Each of the robot's two rockers holds its wheel chains in a welded case. We need the wall that closes the top half of that case, 40 a year.

The datum is the middle of the axle line, on the rocker plate's inner face. The wall spans from that plate to a flange 50 mm inboard. It meets the lower wall at x ±372.5, height 0.

Inside run chains round the axles, 125 mm across at x ±296.5. Idlers 71 mm across stand at x ±121, with their centres up to 73 high. A 48 mm pivot boss sits at x 0, height 100. Its M6 grease nipple comes up through the wall, 25 mm inboard. A link's eye passes above, its underside at height 166.

The rocker tilts about the boss. At 5° the wall must meet a 25 mm rubber buffer centred at x ±300, 37.5 mm inboard, whose flat underside is at height 112. It may press with 1.05 kN. Expect mud outside and oil inside.

The wall has to be welded along both edges and take a buffer's push, so I use 2 mm S235. A laser-cut strip 50 mm wide, folded six times, makes the whole upper half in one piece, with cross joints only where it meets the lower wall.

The ends rise 32 mm, then slope at 45° round the axle chains, which keeps about 12 mm clear of them. From there the wall climbs at 13.7° to a flat 90 mm long at height 145. That clears the pivot boss by 20 mm and stays under the link's eye.

The long slope is also the stop face. At 5° of tilt it still leans 8.7°, so it meets the buffer's edge nearest the pivot first and then beds into the rubber.

An 8 mm hole in the middle of the flat lets the M6 nipple's stem through to the boss. It leaves a 1 mm gap all round the stem, through which mud and water would drop into the case. So the stem gets a thick ring of oil-proof sealant close under the nipple's head before its last turns, which press the sealant into the gap. A new nipple needs a new ring.

CAD program (build123d, mm):

```python
"""Upper rim: the wall that closes the top half of the case. Y is up; Z points outboard, from the rocker plate's inner face."""

from build123d import *

PLATE = 2
HALF_BASE = 296.5
CASE_DEPTH = 50
CASE_R, CASE_FLAT, HUMP_X, HUMP_Y = 76, 32, 45, 145
CASE_END, CASE_TOP = HALF_BASE + CASE_R, HALF_BASE + CASE_FLAT
UPPER_RIM = [(CASE_END, 0), (CASE_END, CASE_FLAT), (CASE_TOP, CASE_R), (HUMP_X, HUMP_Y), (-HUMP_X, HUMP_Y), (-CASE_TOP, CASE_R), (-CASE_END, CASE_FLAT), (-CASE_END, 0)]
BOSS_IN = -62
BOSS_OUT = 12
NIPPLE_Z = (BOSS_IN + BOSS_OUT) / 2


def rod(d, start, end, mode=Mode.ADD):
    way = Vector(end) - Vector(start)
    with Locations(Plane(start, z_dir=way)):
        Cylinder(d / 2, way.length, align=(Align.CENTER, Align.CENTER, Align.MIN), mode=mode)


def bore(d, start, end):
    rod(d, start, end, Mode.SUBTRACT)


def beside(path, gap, closed=False):
    """The polyline that runs gap to the left of path."""
    points = [Vector(p) for p in path]
    normals = [Vector(0, 0, 1).cross(b - a).normalized() for a, b in zip(points, points[1:] + points[:1])]
    pairs = zip(normals[-1:] + normals[:-1], normals) if closed else zip(normals[:1] + normals[:-1], normals[:-1] + normals[-2:-1])
    return [p + (m + n) * (gap / (1 + m.dot(n))) for p, (m, n) in zip(points, pairs)]


def folded(path, t, plane=Plane.XY):
    """The edge of a sheet t thick that lies to the left of path, bent with an inside radius of t."""
    near, far = [Vector(p) for p in path], beside(path, t)
    with BuildSketch(plane) as edge:
        Polygon(*near, *far[::-1], align=None)
        for k in range(1, len(path) - 1):
            turns_left = (near[k] - near[k - 1]).cross(near[k + 1] - near[k]).Z > 0
            for corner, radius in ((near[k], 2 * t if turns_left else t), (far[k], t if turns_left else 2 * t)):
                fillet(edge.vertices().sort_by_distance(corner)[0], radius)
    return edge.sketch


path = UPPER_RIM
d = 8
holes = [(0, HUMP_Y)]  # for the grease nipple's stem; oil-proof sealant fills the gap round it

with BuildPart() as rim:
    extrude(folded(beside(path, -PLATE / 2), PLATE), CASE_DEPTH, dir=(0, 0, -1))
    for x, y in holes:
        bore(d, (x, y - PLATE, NIPPLE_Z), (x, y + PLATE, NIPPLE_Z))

result = rim.part
```
